Please design the housing for a robot's balancing springs. It swings on two trunnions; their axis is the datum, with x forward along the rod.

- Trunnion bearings: outer rings 47 × 18 mm, centred at y = ±144. Fixed lugs stand at y = ±156.
- Springs: 252 mm outside, pushing forward with up to 36 kN on a 3 mm seat ring, bore 91, whose front face is at x = 368. The moving plate behind them and the rod's end come back to x = −180, where the springs still push with 16 kN.
- Rod: 40 mm, leaving at the front, in a greased bush 50 mm outside and 46 long, with a 50 × 7 wiper in front.
- A passing arm needs the top front edge clear beyond the line from x = 355, z = 179 to x = 389, z = 148.

The rear must open for assembly. Weight counts. 1,000 a year.

A deep pot with bosses and ribs suits a sand casting, and A356, tempered T6, keeps it light. The room is cored 266 mm wide and 304 high, which leaves 7 mm beside the springs and more below, where they sag a little. The walls are 13 mm at top and sides. The springs' pull of 36 kN spreads over some 15,000 mm² of wall, about 2.4 MPa.

The load enters at the front, where the bottom is 20 mm thick and four ribs run from the rod's boss to the corners. A 90 mm spigot centres the seat ring. Each trunnion bearing takes 18 kN, which is 21 MPa on its 47 × 18 mm seat.

Bearing bosses end at y = ±153, 3 mm from the lugs. The bush and wiper share one 50 H7 bore, 58 mm deep, with a grease nipple between them. The top front edge is cut off for the arm. Four corner ribs take M12 threads for a rear cover, and two 7 mm holes let air breathe. When the rod is unhooked, the springs press its end against that cover with nearly 16 kN. That is 4 kN a screw, under 10 MPa of shear in the aluminium threads, so they hold; but the closed cover hides the rod's end, so a press must bear on the cover before anyone undoes its screws, and then let it back slowly.

The model, in FreeCAD:

```python
"""Drum."""

import math
import FreeCAD as App
import Part
from FreeCAD import Vector

STOCK = 3  # on cast faces that are machined
BREAK = 0.5  # lead-in of turned edges
PITCH = {6: 1, 12: 1.75}
DRUM_R, DRUM_SIDE, DRUM_BORE, DRUM_REAR, DRUM_FRONT, DRUM_BOTTOM, DRUM_BOSS = 165, 146, 264, -185, 388, 368, 153
DRUM_RIB = (126, 100)
SEAT_SPIGOT = (90, 15)
TRUNNION_BEARING = (30, 47, 22, 18)  # GE 30: bore, outside, widths of the inner and the outer ring
X, Y, Z = Vector(1, 0, 0), Vector(0, 1, 0), Vector(0, 0, 1)


def corners(w, h):
    return [(w / 2, h / 2), (-w / 2, h / 2), (-w / 2, -h / 2), (w / 2, -h / 2)]


def arc(a, b, c):
    return Part.Arc(a, b, c).toShape()


DRILL_POINT = 1 / math.tan(math.radians(59)) / 2  # a 118 degree point, in diameters


def drill(at, way, d, depth):
    """A drilled hole with its point."""
    point = Part.makeCone(d / 2, 0, d * DRILL_POINT, at + way * depth, way)
    return Part.makeCylinder(d / 2, depth, at, way).fuse(point)


def tap(at, way, d, depth, rise=0):
    """A tapped hole and the deeper drill that starts it."""
    start = at - way * rise
    core = drill(start, way, round(d - PITCH[d], 1), rise + depth + 3 * PITCH[d])
    return core.fuse(Part.makeCylinder(d / 2, rise + depth, start, way))


def seat(at, way, d, depth):
    """A bore from its floor to its mouth, with the lead-in of a fit."""
    lead = Part.makeCone(d / 2, d / 2 + BREAK, BREAK, at + way * (depth - BREAK), way)
    return Part.makeCylinder(d / 2, depth, at, way).fuse(lead)


def drum_outline(x, length, grow=0):
    """Round above and below, flatter at the sides, with a corner at each of the four ribs."""
    y, z = DRUM_RIB[0] + 6 + grow, DRUM_RIB[1] + 1 + grow / 2
    side, top = DRUM_SIDE + grow, DRUM_R + grow
    edges = []
    for s in (1, -1):
        edges.append(arc(Vector(x, s * y, -s * z), Vector(x, s * side, 0), Vector(x, s * y, s * z)))
        edges.append(arc(Vector(x, s * y, s * z), Vector(x, 0, s * top), Vector(x, -s * y, s * z)))
    return Part.Face(Part.Wire(edges)).extrude(X * length)


def drum_skin():
    rear = DRUM_REAR - STOCK
    drum = drum_outline(rear, DRUM_FRONT - rear)
    drum = drum.fuse(drum_outline(DRUM_FRONT - 12, 12, 5)).removeSplitter()
    drum = drum.fuse(drum_outline(-28, 56, 7)).removeSplitter()
    for y, z in corners(2 * DRUM_RIB[0], 2 * DRUM_RIB[1]):
        foot = Vector(rear, y, z)
        bar = Part.makeCylinder(23 / 2, DRUM_FRONT + 4 - rear, foot, X)
        if z > 0:
            bar = bar.rotated(foot, X, 180)  # keeps the seam inside the drum
        drum = drum.fuse(bar).removeSplitter()

    # room for the passing arm
    points = [Vector(DRUM_FRONT + x, 100, DRUM_R + z) for x, z in [(1, -17), (1, 14), (-33, 14)]]
    drum = drum.cut(Part.Face(Part.makePolygon(points + points[:1])).extrude(Y * -200))

    trunnions = Part.makeCylinder(42, 2 * (DRUM_BOSS + 2), Vector(0, -DRUM_BOSS - 2, 0), Y)
    drum = drum.fuse(trunnions).removeSplitter()

    collar = Part.makeCone(62, 58, 14, Vector(DRUM_FRONT, 0, 0), X)
    collar = collar.makeFillet(4, [e for e in collar.Edges if e.CenterOfMass.x > DRUM_FRONT + 13])
    nose = Part.makeCone(44, 42, 16, Vector(DRUM_FRONT + 14, 0, 0), X)
    nose = nose.rotated(Vector(0, 0, 0), X, 90)  # keeps the seam clear of the grease hole
    drum = drum.fuse(collar.fuse(nose)).removeSplitter()

    for y, z in corners(*DRUM_RIB):  # ribs from the rod's boss to the corners
        out = Vector(0, y, z).normalize()
        across = Vector(0, -z, y).normalize()
        points = [Vector(DRUM_FRONT + h, 0, 0) + out * r - across * 4
                  for h, r in [(0, 50), (11, 50), (2, 152), (0, 152)]]
        rib = Part.Face(Part.makePolygon(points + points[:1])).extrude(across * 8)
        drum = drum.fuse(rib).removeSplitter()
    return drum


def drum_rooms():
    spigot, high = SEAT_SPIGOT
    start = DRUM_REAR - 40
    bore = Part.makeCylinder(DRUM_BORE / 2, DRUM_BOTTOM - start, Vector(start, 0, 0), X)
    bore = bore.makeFillet(5, [e for e in bore.Edges if e.CenterOfMass.x > DRUM_BOTTOM - 1])
    bore = bore.cut(Part.makeCone(spigot / 2 - 1, spigot / 2, high, Vector(DRUM_BOTTOM - high, 0, 0), X))

    x, r, z = DRUM_REAR - 20, DRUM_BORE / 2 + 1, 19
    length = DRUM_BOTTOM - DRUM_REAR + 6
    a, b, c, d = Vector(x, r, z), Vector(x, -r, z), Vector(x, -r, -z), Vector(x, r, -z)
    belt = Part.Wire([arc(a, Vector(x, 0, z + r), b), Part.LineSegment(b, c).toShape(),
                      arc(c, Vector(x, 0, -z - r), d), Part.LineSegment(d, a).toShape()])
    room = Part.Face(belt).extrude(X * length)
    room = room.makeFillet(6, [e for e in room.Edges if e.CenterOfMass.x > x + length - 1])

    rod = Part.makeCylinder(21, DRUM_FRONT + 60 - (DRUM_BOTTOM - high), Vector(DRUM_BOTTOM - high, 0, 0), X)
    return bore.fuse(room).fuse(rod).removeSplitter()


DRUM_SPOTS = corners(2 * DRUM_RIB[0] - 4, 2 * DRUM_RIB[1] - 4)
ROD_SEAT, ROD_GREASE = 58, Vector(DRUM_FRONT + 20, 0, 43.5)  # the grease room lies between wiper and bush

# cover face
features = [Part.makeCylinder(DRUM_R + 10, STOCK + 1, Vector(DRUM_REAR - STOCK - 1, 0, 0), X)]
for way in (Y * -1, Y):
    d, wide = TRUNNION_BEARING[1::2]
    features += [Part.makeCylinder(96 / 2, 3, way * DRUM_BOSS, way),  # trunnion face
                 seat(way * (DRUM_BOSS - wide), way, d, wide),  # trunnion bearing seat M7
                 Part.makeCylinder(42 / 2, 25 - wide, way * (DRUM_BOSS - 25), way)]  # room for the inner ring
# rod bush seat H7
rod_seat = seat(Vector(DRUM_FRONT + 30 - ROD_SEAT, 0, 0), X, 50, ROD_SEAT)
features.append(rod_seat.rotated(Vector(0, 0, 0), X, 90))

# cover screws
features += [tap(Vector(DRUM_REAR, y, z), X, 12, 26) for y, z in DRUM_SPOTS]
# breathers
features += [drill(Vector(DRUM_FRONT, 0, s * (DRUM_BORE / 2 + 10)), X * -1, 7, DRUM_FRONT - DRUM_BOTTOM + 18)
             for s in (-1, 1)]
# grease nipple and grease way
features += [tap(ROD_GREASE, Z * -1, 6, 8, 1), drill(ROD_GREASE, Z * -1, 3, 20)]

part = drum_skin().cut(drum_rooms())
for feature in features:
    part = part.cut(feature)

result = part.removeSplitter()
Part.show(result)
```
